Guardrail round three sides of a lifting work platform, open at the entrance. x along, y across, z up from the deck.
- Two posts at x 313, y ±217.5 stand in sockets of 22.25 mm bore, from z -4 down to a floor at z -54.
- A 6 mm pin, pressed into each socket's walls, crosses the post along y at z -29.
- Rail height: z 865.
- The closed end is welded to the front of a mast, at x -769.5.
- An M6 screw for the gate's hook passes upright through the rail at x -81, y -217.5.
- It must withstand 300 N sideways at the rail.
- Two hundred a year, used in damp air and held by bare hands.

One tube, bent four times, forms both posts and the whole rail with no joint where hands slide. The sockets call for 22 mm outside.

At the socket's mouth a post on its own would bend by 300 N x 869 mm = 261 N m. A 3 mm wall gives 753 mm³, and so 346 MPa. That rules out S235. S355 bears it even before the mast and the other post help.

The bends have a radius of 65 mm, about three diameters, which a simple bender manages without flattening the tube. The feet are chamfered by 0.5 mm to find their close sockets, and cross drilled 6.6 mm so that the pins pass. The hook's hole is also 6.6 mm. Powder coat follows welding, with the lowest 50 mm of each foot masked: at 0.06 to 0.1 mm a side, the coat would take 0.12 to 0.2 mm of the 0.25 mm play in the sockets. The bare feet go in greased, against rust.

CAD program (build123d, mm):

```python
"""Top rail."""

from build123d import *

CUT = Mode.SUBTRACT
THROUGH = 600
CLEAR = {3: 3.4, 4: 4.5, 5: 5.5, 6: 6.6, 8: 9, 10: 11, 12: 13}  # clearance holes
LEAD_IN = 0.5  # chamfer of bores and ends that are pushed together
DECK_Y = 232.5
DECK_T = 4
FRAME_H = 50
FRAME_W = 30
RAIL_Y = DECK_Y - FRAME_W / 2
FRAME_LOW = -DECK_T - FRAME_H
TOP_RAIL = (22, 3, 65)
GATE_TUBE = (20, 2, 65)
TOP_RAIL_Z = 865
POST_X = 313
RAIL_PIN_Z = FRAME_LOW + FRAME_H / 2
MAST_X = -787
MAST = 35
MAST_FRONT = MAST_X + MAST / 2
HINGE_X = 300
HINGE_TUBE = (22, 4.8)
GATE_W = 360
GATE_OFF = (HINGE_TUBE[0] + GATE_TUBE[0]) / 2
GATE_HOOK_X = HINGE_X - GATE_OFF - GATE_W


def circles(d, spots, plane=Plane.XY):
    with BuildSketch(plane) as sketch:
        with Locations(*spots):
            Circle(d / 2)
    return sketch.sketch


def ring(outside, inside, plane=Plane.XY):
    with BuildSketch(plane) as sketch:
        Circle(outside / 2)
        Circle(inside / 2, mode=CUT)
    return sketch.sketch


def bent(corners, d, wall, radius):
    with BuildPart() as tube:
        with BuildLine() as path:
            FilletPolyline(*corners, radius=radius)
        for edge in path.edges():
            start = Plane(origin=edge @ 0, x_dir=(edge % 0).cross(Vector(0, 1, 0) if abs((edge % 0).Y) < 0.5 else Vector(1, 0, 0)), z_dir=edge % 0)
            section = ring(d, d - 2 * wall, start) if wall else circles(d, [(0, 0)], start)
            if edge.geom_type == GeomType.LINE:
                extrude(section, amount=edge.length, dir=edge % 0)
            else:
                sweep(section, path=edge)
    return tube.part


def both_sides(corners):
    return [(x, -RAIL_Y, z) for x, z in corners] + [(x, RAIL_Y, z) for x, z in corners[::-1]]


TOP_RAIL_PATH = both_sides([(POST_X, FRAME_LOW), (POST_X, TOP_RAIL_Z), (MAST_FRONT + TOP_RAIL[0] / 2, TOP_RAIL_Z)])


def pointed(path, d, wall, radius):
    """A bent rail whose two ends are chamfered, to find their sockets."""
    with BuildPart() as rail:
        add(bent(path, d, wall, radius))
        chamfer(rail.edges().filter_by(GeomType.CIRCLE).group_by(Axis.Z)[0].group_by(SortBy.RADIUS)[-1], LEAD_IN)
    return rail.part


with BuildPart() as rail:
    add(pointed(TOP_RAIL_PATH, *TOP_RAIL))
    extrude(circles(CLEAR[6], [(POST_X, RAIL_PIN_Z)], Plane.XZ), amount=THROUGH, both=True, mode=CUT)
    extrude(circles(CLEAR[6], [(GATE_HOOK_X, -RAIL_Y)], Plane.XY.offset(TOP_RAIL_Z)), amount=TOP_RAIL[0], both=True, mode=CUT)

result = rail.part
```
